Twelve screw heads stand round the root of a robot's upper arm, where people may touch it. They need a cover that closes the step between housing and tube.

- Datum: the housing's face at z = 0, z along the tube. The housing is Ø148 there.
- Flange on that face: Ø141 up to z = 2, then Ø143 up to z = 10.
- Screw heads: Ø10 on Ø128, up to z = 16.
- Tube: Ø115 outside, from z = 10 on.
- The cover is slid along the tube from its far end and must stay put without tools or loose fasteners, yet come off for inspection.
- It should be soft to the touch, wipe clean and end before z = 40.
- It carries no load but a knock or a pull by hand.
- Quantity: 500 a year.

A cover that holds itself must stretch, so I mould it in TPU. The bead at its foot is Ø141.6. It snaps over the Ø143 flange and catches 0.7 mm a side behind it. At the other end a lip of Ø113 is stretched by 2 mm onto the Ø115 tube and closes the gap.

The outside continues the housing's Ø148 for 17 mm, just past the screw heads. It then slopes to Ø129 at z = 32. That cuts the square step down to the tube from 16.5 mm a side to 7 mm, but doesn't remove it. Its edge is chamfered by 1 mm, yet it can still catch a sleeve, and the corner at the tube must be wiped out. So the cover as drawn doesn't close the step, and must change: the slope has to run on to Ø118 at z = 39, with a 2 mm chamfer there. From the Ø113 lip the end face is then 2.5 mm wide, and the chamfer leaves only 0.5 mm of it square. The sloping wall stays at 2.3 to 2.5 mm, and behind the lip the bore of Ø115.6 still clears the tube. Inside, the bore is still Ø142.8 at z = 16 and clears the heads, which reach Ø138.

Walls are about 2.4 mm, and 3.2 mm at the bead, so the part cools fairly evenly and bends easily. The bead is a shallow undercut, and the soft part strips off a plain core. The mould therefore needs no moving pieces, which suits 500 a year.

CAD program (FreeCAD, mm):

```python
"""Collar."""

import FreeCAD as App
import Part
from FreeCAD import Vector

LARGE_D = 148  # housing
EDGE, LEAD = 0.3, 0.5  # broken edge, lead-in
ARM_D = 115
COLLAR_BAND, COLLAR_L, COLLAR_NOSE = 17, 32, 129
COLLAR_T, BEAD, COLLAR_GRIP = 2.4, 2, 2  # the collar catches behind the root flange, and its lip is stretched onto the tube
ROOT_D = 143


def corners(profile):
    """(diameter, z) or (diameter, z, chamfer) round a section, as points on the XZ plane."""
    points, cut = [Vector(p[0] / 2, 0, p[1]) for p in profile], []
    for k, (p, given) in enumerate(zip(points, profile)):
        back, on = [(q - p).normalize() for q in (points[k - 1], points[(k + 1) % len(points)])]
        cut += [p + back * given[2], p + on * given[2]] if len(given) > 2 else [p]
    return cut


def section(profile):
    """The half section of a round piece, to be revolved about z."""
    points = corners(profile)
    return Part.Face(Part.makePolygon(points + points[:1]))


def turned(profile):
    """A revolved piece."""
    return section(profile).revolve(Vector(0, 0, 0), Vector(0, 0, 1), 360)


def collar_profile():
    lip, under = ARM_D - COLLAR_GRIP, COLLAR_L - COLLAR_T
    return [(ROOT_D - 1.4, 0, LEAD), (LARGE_D, 0, LEAD), (LARGE_D - LEAD, COLLAR_BAND), (COLLAR_NOSE, COLLAR_L, 1), (lip, COLLAR_L, EDGE), (lip, under),
            (COLLAR_NOSE - COLLAR_T, under), (ROOT_D - 0.2, COLLAR_BAND - 1), (ROOT_D + 0.4, BEAD), (ROOT_D - 1.4, BEAD)]


result = turned(collar_profile())
Part.show(result)
```
